An inspection crawler carries a lamp with a camera at each end, and both use this housing. 24 a year.

From the middle of its back, z toward the light, in mm:
- Two LED boards of FR4, 52 across, about 5 W each, at (0, ±41). One M3 screw holds each at its centre; plug and leads are on its back.
- A camera between them, 19 across and 26 long. Its lead leaves at the side toward +y, 7 mm from its back.
- A front frame with glasses and a flat gasket: M3 at (±17, ±67.5) and, at x ±27.5, at y 0, ±20 and ±58.
- Bracket behind: M5 at (-21, 0) and (-21, ±40).
- Cable gland M12 from behind at (12, 50).
- A track swings past behind the lower end (-y): keep the last 15 mm free up to z 10.
- IP65, in wet pipe.

The LEDs need a path for their heat and the gasket a stiff rim, so the housing is milled from a block of aluminium, 66 x 146 x 36 mm.

Each board has a pocket 54 mm across. In its middle an 18 mm post rises 7 mm from the floor and carries the board, which leaves room behind for plug and leads. Milled channels join the pockets, so all wires reach one gland.

The post is this wide for the heat. The LEDs sit 16.5 mm from their board's middle on average, and FR4 itself hardly conducts. Even with 0.035 mm of copper on both faces, 5 W would make them 5 x ln(16.5 / 4) / (2π x 390 x 0.00007) = 41 K hotter than an 8 mm post. With 18 mm it is 5 x ln(16.5 / 9) / (2π x 390 x 0.00007) = 18 K, and the post still clears the gland's hole by 0.75 mm.

The 18 K depend on that copper, so the boards' designer is asked for 0.035 mm on both faces, joined by vias beside the LEDs and over the post. The middle 18 mm of each board's back must be flat, with no plug and no live copper, because it lies on bare aluminium.

The floor is 14 mm thick, enough for blind M5 threads 8 mm deep and for the gland's thread. The camera's bore goes 4 mm deeper than the pockets, so the 26 mm camera ends level with the rim.

Beside the pockets 6 mm of wall remains as a seat for the gasket. Fourteen screws hold the frame down on it.

The back of the lower end is cut away by 17 x 12 mm to let the track pass. That leaves a 2 mm floor under part of one pocket, thin but closed. Both lamps have the step, so there is only one part to make.

CAD program (CadQuery, mm):

```python
"""Lamp housing."""

import cadquery as cq

PITCH = {3: 0.5, 4: 0.7, 5: 0.8, 6: 1, 8: 1.25, 10: 1.5, 12: 1.5, 16: 1.5, 20: 1.5}  # from M12 on they are fine threads, EN 60423
LAMP = (66, 146, 36)
LAMP_R = 9
WINDOW_Y = 41
WINDOW_D = 52
LED_POST_D = 18  # leads the heat out of an LED board's middle
LAMP_SCREWS = [(s * x, y) for s in (-1, 1) for x, row in ((17, (-67.5, 67.5)), (27.5, (-58, -20, 0, 20, 58))) for y in row]
LAMP_FEET, LAMP_GLAND, LAMP_FLOOR, LED_BOARD_Z = [(-21, v) for v in (-40, 0, 40)], (12, 50), 14, 21
LAMP_STEP = (17, 12)  # off its back, to clear the cambered track
WINDOWS = [(0, -WINDOW_Y), (0, WINDOW_Y)]


def drill(body, level, spots, d, depth):
    """Blind holes from the height level; a negative depth runs down."""
    plane = cq.Workplane("XY", origin=(0, 0, level))
    return body.copyWorkplane(plane).pushPoints(spots).circle(d / 2).cutBlind(depth)


def tap(body, level, spots, m, depth):
    """A blind thread, with the core hole running on under it."""
    core = m - PITCH[m]
    run_on = 2 * PITCH[m] if depth > 0 else -2 * PITCH[m]
    body = drill(body, level, spots, m, depth)
    return drill(body, level, spots, core, depth + run_on)


def gland_hole(body, level, spots, m, depth):
    """A gland's thread, and the cable's way on from it."""
    body = drill(body, level, spots, m, 8)
    return drill(body, level, spots, m - PITCH[m], depth)


def make_lamp_housing():  # about the middle of its back; z the way it shines
    windows = (
        cq.Workplane("XY", origin=(0, 0, LAMP_FLOOR))
        .pushPoints(WINDOWS).circle((WINDOW_D + 2) / 2).extrude(LAMP[2] - LAMP_FLOOR)
        .moveTo(0, 13).rect(10, 26).extrude(LAMP[2] - LAMP_FLOOR)  # with ways for the leads
        .moveTo(16, 0).rect(10, 60).extrude(LAMP[2] - LAMP_FLOOR)
    )
    posts = (
        cq.Workplane("XY", origin=(0, 0, LAMP_FLOOR))
        .pushPoints(WINDOWS).circle(LED_POST_D / 2).extrude(LED_BOARD_Z - LAMP_FLOOR)
    )
    step = (
        cq.Workplane("XY", origin=(0, -LAMP[1] / 2, 0))
        .box(LAMP[0], LAMP_STEP[0], LAMP_STEP[1], centered=(True, False, False))
    )
    body = (
        cq.Workplane("XY")
        .box(*LAMP, centered=(True, True, False))
        .edges("|Z").fillet(LAMP_R)
        .cut(windows.cut(posts))
        .cut(step)
    )
    body = drill(body, LAMP[2], [(0, 0)], 19, -(LAMP[2] - LAMP_FLOOR + 4))  # camera
    body = tap(body, LED_BOARD_Z, WINDOWS, 3, -8)
    body = tap(body, LAMP[2], LAMP_SCREWS, 3, -7)
    body = tap(body, 0, LAMP_FEET, 5, 8)
    return gland_hole(body, 0, [LAMP_GLAND], 12, LAMP_FLOOR)


result = make_lamp_housing()
```
